Needed: the root of an artificial finger, 200 a year. It holds the knuckle's pivots and comes off its mounting plate for repair.

All positions are from the knuckle axis, x outward, y to the finger's back.

- Knuckle pin: 2.5 mm, fixed in a fork that is 12.2 mm wide inside.
- A link 5.4 mm wide turns on a 2.5 mm pin, 10 mm long, at (-2.5, -7.5), and loads it with up to 2,960 N.
- The plate is an arc of 16 mm radius about (-21, 2). Its hook, 5.4 mm wide, takes a 2 mm pin at (-8, -10.9). Its flat boss, 10 by 4.4 mm, lies at 17.1 mm radius and 22°, with two M2.5 threads 5.2 mm apart.
- A return spring, 9.4 mm across and 7.7 mm long, sits round the knuckle pin and needs a stop for one leg.
- Worst moment: 950 N, 20 mm from the knuckle axis. Sweat and rain.

Two cheeks carry all three pins, with the hook and the link between them in a 5.6 mm slot. They are 12 mm wide overall at the knuckle, to fill the fork with 0.1 mm of play a side, and 10 mm at the lower pins, to suit the pin's length.

Each lower cheek is 2.2 mm thick. Less its lead-in, the more heavily loaded eye bears 1,480 / (2.0 × 2.5) = 296 MPa, below the 503 MPa yield of 7075-T6. I mill the part from bar and anodise it.

A pocket holds the spring, and a web behind it stops the leg. The ear over the boss is 2.2 mm thick and takes both screws. The sole's radius is 16.03 mm, so ear and hook seat first and the sole bears only under load. Beside the ear the metal may then take a slight set if the full load comes with the finger nearly open.

The part in CadQuery (millimetres):

```python
"""Base. Two cheeks for the knuckle pins, joined by the screwed ear and by the web that the spring bears on."""

import math
import cadquery as cq


def polar(centre, radius, angle):
    return (centre[0] + radius * math.cos(math.radians(angle)), centre[1] + radius * math.sin(math.radians(angle)))


def heading(a, b):
    return math.degrees(math.atan2(b[1] - a[1], b[0] - a[0]))


def beside(origin, angle, along, across):
    """The point so far along and to the left of a line that leaves origin at that angle."""
    return polar(polar(origin, along, angle), across, angle + 90)


PIN, SMALL_HOLE = 2.5, 2  # ISO 8734 dowels; the small pins are ground to suit the smallest reamer
PRESS = -0.01
RUN = 0.03
SIDE_PLAY = 0.1
LEAD_IN = 0.2
SMALL_EDGE = 0.3
M2 = 2
M2_5 = 2.5
M3 = 3
CLEAR = {M2: 2.2, M2_5: 2.7, M3: 3.2}  # ISO 273 fine
B1 = (0, 0)
A1 = (-2.5, -7.5)
HOOK_PIN = (-8, -10.9)
FORK_W = 16
BASE_W = 12
LINK_W = 10
NECK_W = 5.4
SLOT_W = NECK_W + 2 * SIDE_PLAY
BASE_STEP = (-5.8, -4.4)  # y between which the base widens
ARC = (-21, 2)
ARC_R = 16
PLATE_T = 1.8
SEAT_R = ARC_R - PLATE_T
EAR_ANGLE, EAR_R, EAR_HALF, EAR_PITCH = 22, 19.3, 3.3, 5.2
PAD_R, PAD_HALF = 17.1, 2.2  # tapped boss under the base's ear
SPRING_WIRE = 0.8
SPRING_R = 4.3
SPRING_SEAT = SPRING_R + SPRING_WIRE / 2
SPRING_POCKET = (5.3, 7.8)
SPRING_WEB = (-4.9, -2)  # y of the base's web


def course(plane, *stations):
    """Lines and arcs through stations: (x, y) a corner, (x, y, r) a rounded one, ((x, y), r) a circle that is passed on its right (r < 0: left)."""
    rings = [(s[0], s[1], 0) if isinstance(s[0], tuple) else (s[:2], 0, s[2] if len(s) > 2 else 0) for s in stations]
    pairs = list(zip(rings, rings[1:] + rings[:1]))
    ways = [heading(a, b) + math.degrees(math.asin((ra - rb) / math.dist(a, b))) for (a, ra, _), (b, rb, _) in pairs]
    bends = []
    for k, (centre, radius, corner) in enumerate(rings):
        come, go = ways[k - 1], ways[k]
        turn = (go - come) % 360 - 360 * (radius < 0) if radius else (go - come + 180) % 360 - 180
        if corner:
            radius = math.copysign(corner, turn)
            centre = polar(centre, radius / math.cos(math.radians(turn / 2)), come + turn / 2 + 90)
        bends.append([polar(centre, radius, come - 90 + turn * part) for part in (0, 0.5, 1)])
    path = plane.moveTo(*bends[-1][2])
    for start, middle, end in bends:
        path = path.lineTo(*start)
        if math.dist(start, end) > 1e-6:
            path = path.threePointArc(middle, end)
    return path.wire()


def both_sides(plane, *stations):
    """The outline through a row of corners above the x axis and their mirror images."""
    return course(plane, *[(x, -y, *r) for x, y, *r in stations], *stations[::-1])


def across(width, *stations):
    """Extrudes a side view evenly to both sides."""
    return course(cq.Workplane("XY", origin=(0, 0, -width / 2)), *stations).extrude(width)


def lengthwise(*stations, x0=-50, x1=50):
    """Extrudes a cross-section (y, z) from x0 to x1."""
    return both_sides(cq.Workplane("YZ", origin=(x0, 0, 0)), *stations).extrude(x1 - x0)


def pin_hole(part, centre, diameter, mouth):
    """Cuts a reamed hole across a link, with a lead-in at z = mouth."""
    top = cq.Workplane("XY", origin=(0, 0, mouth))
    return part.copyWorkplane(top).pushPoints([centre]).cskHole(diameter, diameter + 2 * LEAD_IN, 90)


sole, (pocket, pocket_w) = ARC_R + 0.03, SPRING_POCKET
ear_foot = beside(ARC, EAR_ANGLE, ARC_R - 1, EAR_HALF)

base = across(
    BASE_W,
    (HOOK_PIN, 2.1),
    (A1, 2.7),
    (B1, 3.5),
    (-0.6, 5, 3),
    beside(ARC, EAR_ANGLE, EAR_R, -2.6),
    beside(ARC, EAR_ANGLE, EAR_R, EAR_HALF) + (0.6,),
    ear_foot,
    (-8.6, -2.5),
)
base = base.intersect(
    lengthwise((-14, LINK_W / 2), (BASE_STEP[0], LINK_W / 2), (BASE_STEP[1], BASE_W / 2), (14, BASE_W / 2))
)
base = base.faces("|Z").edges("not |X").chamfer(SMALL_EDGE)
base = base.cut(cq.Workplane("XY", origin=(*ARC, -FORK_W / 2)).circle(sole).extrude(FORK_W))
base = base.intersect(lengthwise((-14, BASE_W / 2), (12.4, BASE_W / 2, 2.4)))

# slot for the neck, and the spring's pocket on both sides of the web
base = base.cut(
    across(
        SLOT_W,
        (-12, -14),
        (6, -14),
        (6, 0),
        (-SPRING_SEAT, 0),
        (-SPRING_SEAT, SPRING_WEB[0]),
        (-12, SPRING_WEB[0]),
    )
)
base = base.cut(lengthwise((-pocket, pocket_w / 2, 1.1), (pocket, pocket_w / 2, 1.1), x0=-SPRING_SEAT, x1=6))
base = base.cut(lengthwise((SPRING_WEB[1], pocket_w / 2, 1.1), (pocket, pocket_w / 2, 1.1), x0=-12, x1=0))

# room for the tapped boss under the ear
pad = [
    beside(ARC, EAR_ANGLE, r, t * (PAD_HALF + 0.8)) + (0.8,)
    for r, t in ((SEAT_R, -1), (PAD_R, -1), (PAD_R, 2), (SEAT_R, 2))
]
base = base.cut(across(FORK_W, *pad))

base = pin_hole(base, B1, PIN + RUN, BASE_W / 2)
base = pin_hole(base, A1, PIN + PRESS, LINK_W / 2)
base = pin_hole(base, HOOK_PIN, SMALL_HOLE, LINK_W / 2)

ear = cq.Plane(
    origin=(*polar(ARC, EAR_R, EAR_ANGLE), 0),
    xDir=(0, 0, 1),
    normal=(*polar((0, 0), 1, EAR_ANGLE), 0),
)
base = (
    base.copyWorkplane(cq.Workplane(ear))
    .pushPoints([(-EAR_PITCH / 2, 0), (EAR_PITCH / 2, 0)])
    .hole(CLEAR[M2_5], EAR_R - PAD_R)
)

result = base
```
